A beginner's camera drone of 0.76 kg lands on four legs, one under each arm. Design one that fits all four places. Datum: r outward from the craft's centre along the arm, heights from the ground, mm.
- Arm: flat pad at 107, from r 52 to 85, 17 wide. It has pilots for 2.2 mm screws at r 56.5 and 63.5, 10.8 deep, and a 7 mm hole at r 78.
- Aerial: one leg hides a stick-on strip, 26 x 4, whose 1 mm lead comes down through that hole. The strip already hangs there when the leg goes on, so it must pass through the leg's top.
- Camera: it tilts, and swings out to r 64 at heights under 81. Keep outside that.
- Stance: the foot's outer edge at r 140 or more.
- Load: a level drop of 100 mm, 0.19 J a leg, estimated at up to 105 N on the foot.
- Grass and hard ground; a broken leg is replaced by the owner.
- 120,000 a year.

The drop governs. With 105 N at the foot's edge, r 153, the leg prises about the outer end of its top, r 84, and pulls on the screws at a mean r of 60. That is 105 x 69 / 24 = 300 N on the pair. So the top plate is 3 mm thick, and the 13 mm screws get 10 mm of thread each.

The leg is moulded in ABS as a channel with a 1.4 mm wall, open toward the craft's centre. It draws outward off its core, and one slide forms the top face and holes. The open side also gives access to stick the aerial in.

A spigot 6.6 mm across enters the arm's hole and locates the leg. Its 4.4 mm bore passes the aerial's 4 mm strip, and then holds only the lead. The foot is a half cone 27 mm wide, and a rib and a pad stiffen the ankle above it. Whether the foot survives the drop is still to be tested.

The model, in CadQuery:

```python
"""Leg."""

import math
import cadquery as cq

WALL = 1.4
DRAFT = 1
RIB = 1.0
GROOVE_WIDTH = 0.9
GROOVE_DEPTH = 0.4
CLEAR_D = 2.5
LEG_TOP, LEG_WALL, LEG_PLATE = 107, 1.4, 3
LEG_ROWS = [(107, 84.5, 8.2), (94, 96.5, 6.9), (81, 107.5, 6.1), (68, 116.5, 5.7), (55, 124.5, 5.6), (42, 131, 5.5), (29, 136.5, 5.5), (16, 141, 5.5), (3, 144.5, 5.5)]  # z, outer x, half width
LEG_HOLLOW = [(59, 104), (61.5, 94), (68, 86), (81, 79.5), (95, 70), (110, 53.5), (124, 29), (132, 11), (135.5, 0)]  # inner edge: x, z
FOOT_ROWS = [(0, 154, 13.7), (1.8, 154, 13.7), (11, 141.8, 5.2)]
LEG_SCREWS = (56.5, 63.5)
LEG_TAB_R = 4.5
LEG_SPIGOT, LEG_SPIGOT_D, LEG_SPIGOT_BORE = 78, 6.6, 4.4  # hollow for the aerial
ANKLE_RIB = [(136.5, 0), (153, 0), (141.5, 13), (135, 32), (133.5, 32)]
ANKLE_PAD = [(139.8, 9), (146, 9), (146, 30), (135.4, 30), (138.2, 16)]


def lofted(sections, ruled=False):
    """A solid through the sections, with true planes for its flat sides."""
    faces = []
    for face in cq.Solid.makeLoft(sections, ruled).Faces():
        centre, normal = face.Center(), face.normalAt()
        flat = all(abs((v.Center() - centre).dot(normal)) < 1e-6 for v in face.Vertices())
        faces.append(cq.Face.makeFromWires(face.outerWire()) if flat else face)
    return cq.Solid.makeSolid(cq.Shell.makeShell(faces)).fix()


def leg_section(z, outer, half, inner=48):
    """A leg across at one height: a round nose and two flanks that open inward by the draft."""
    nose, flare = 1.25 * half, math.tan(math.radians(DRAFT * 1.2))
    back_half = half + (outer - nose - inner) * flare
    poles = [(outer - nose, half), (outer - nose * 0.3, half - nose * 0.7 * flare), (outer + nose * 0.136, half * 0.55)]
    poles += [(x, -y) for x, y in reversed(poles)]
    poles = [cq.Vector(x, y, z) for x, y in poles]
    flanks = [poles[-1], cq.Vector(inner, -back_half, z), cq.Vector(inner, back_half, z), poles[0]]
    return cq.Wire.assembleEdges([cq.Edge.makeBezier(poles), *(cq.Edge.makeLine(a, b) for a, b in zip(flanks, flanks[1:]))])


def leg_shank(wall=0.0):
    slopes = [(b[1] - a[1]) / (a[0] - b[0]) for a, b in zip(LEG_ROWS, LEG_ROWS[1:])]
    return lofted([leg_section(z, x - wall * math.hypot(1, slope), half - wall, 48 - wall) for (z, x, half), slope in zip(LEG_ROWS, slopes + slopes[-1:])])


def leg_foot(wall=0.0):
    """The half cone; its flat slope wants a greater offset across for the same wall."""
    rows = [(z + wall * lift, x - wall * nose, half - wall * side) for (z, x, half), lift, nose, side in zip(FOOT_ROWS, (1, 0.4, 0), (2.2, 2.2, 1.7), (1.75, 1.75, 1.4))]
    wires = [leg_section(*row, inner=125) for row in rows]
    x, z = LEG_HOLLOW[-1][0], rows[0][0]
    wires[0] = wires[0].rotate(cq.Vector(x, 0, z), cq.Vector(x, 1, z), -DRAFT * 0.6)
    return lofted(wires, ruled=True)


def leg_behind():
    """All that lies inward of the leg's open edge; the screw tab is added there afterwards."""
    return (
        cq.Workplane("XZ")
        .spline(LEG_HOLLOW)
        .lineTo(LEG_HOLLOW[-1][0], -25)
        .lineTo(20, -25)
        .lineTo(20, LEG_TOP + 25)
        .lineTo(LEG_HOLLOW[0][0], LEG_TOP + 25)
        .close()
        .extrude(40, both=True)
    )


def groove_core(inset):
    """The closed outline of the groove, moved in by the inset, as a bar along x."""
    right = [
        [(0, 99 - inset), (3.5 - inset, 99 - inset), (5.4 - inset, 93), (5.1 - inset, 84)],
        [(5.1 - inset, 84), (4.4 - inset, 66), (4.5 - inset, 45), (4.4 - inset, 24)],
        [(4.4 - inset, 24), (4.4 - inset, 18), (3.2 - inset, 13 + inset), (0, 13 + inset)],
    ]
    left = [[(-y, z) for y, z in reversed(curve)] for curve in reversed(right)]
    outline = cq.Workplane("YZ", origin=(80, 0, 0))
    for curve in right + left:
        outline = outline.bezier(curve)
    return outline.close().extrude(70)


def leg_outside():
    groove = groove_core(0).cut(groove_core(GROOVE_WIDTH + 0.2)).cut(leg_shank(GROOVE_DEPTH))
    return cq.Workplane(obj=leg_shank()).union(leg_foot()).cut(groove)


def leg_room():
    plate = (
        cq.Workplane(cq.Plane((LEG_SCREWS[1], 0, LEG_TOP - LEG_PLATE), (1, 0, -0.012), (0.012, 0, 1)))
        .rect(200, 200)
        .extrude(20)
    )
    thin, thick = 0.6, 0.6 + 25 * math.tan(math.radians(DRAFT / 2))
    wedge = (
        cq.Workplane("XY")
        .polyline([(130, -thin), (155, -thick), (155, thick), (130, thin)])
        .close()
        .extrude(40)
    )
    rib = cq.Workplane("XZ").polyline(ANKLE_RIB).close().extrude(RIB, both=True).intersect(wedge)
    pad = cq.Workplane("XZ").polyline(ANKLE_PAD).close().extrude(FOOT_ROWS[0][2], both=True)
    return cq.Workplane(obj=leg_shank(LEG_WALL)).union(leg_foot(LEG_WALL)).cut(plate).cut(rib).cut(pad)


def leg_tab():
    x0, x1 = LEG_SCREWS[0], LEG_HOLLOW[0][0] + 1
    return (
        cq.Workplane("XY", origin=(0, 0, LEG_TOP))
        .moveTo(x0, 0)
        .circle(LEG_TAB_R)
        .extrude(-LEG_PLATE)
        .polyline([(x0, -LEG_TAB_R), (x1, -LEG_TAB_R - 1), (x1, LEG_TAB_R + 1), (x0, LEG_TAB_R)])
        .close()
        .extrude(-LEG_PLATE)
    )


def leg_spigot():
    height = WALL + 0.5
    root = LEG_SPIGOT_D / 2 + height * math.tan(math.radians(2))
    return cq.Solid.makeCone(root, LEG_SPIGOT_D / 2, height, cq.Vector(LEG_SPIGOT, 0, LEG_TOP - 0.5))


def leg_holes():
    depth = WALL + 1 + LEG_PLATE + 0.5
    top = cq.Workplane("XY", origin=(0, 0, LEG_TOP + WALL + 1))
    screws = top.pushPoints([(x, 0) for x in LEG_SCREWS]).circle(CLEAR_D / 2).extrude(-depth)
    return screws.moveTo(LEG_SPIGOT, 0).circle(LEG_SPIGOT_BORE / 2).extrude(-depth)


result = (
    leg_outside()
    .cut(leg_room())
    .cut(leg_behind())
    .union(leg_tab())
    .union(leg_spigot())
    .cut(leg_holes())
)
```
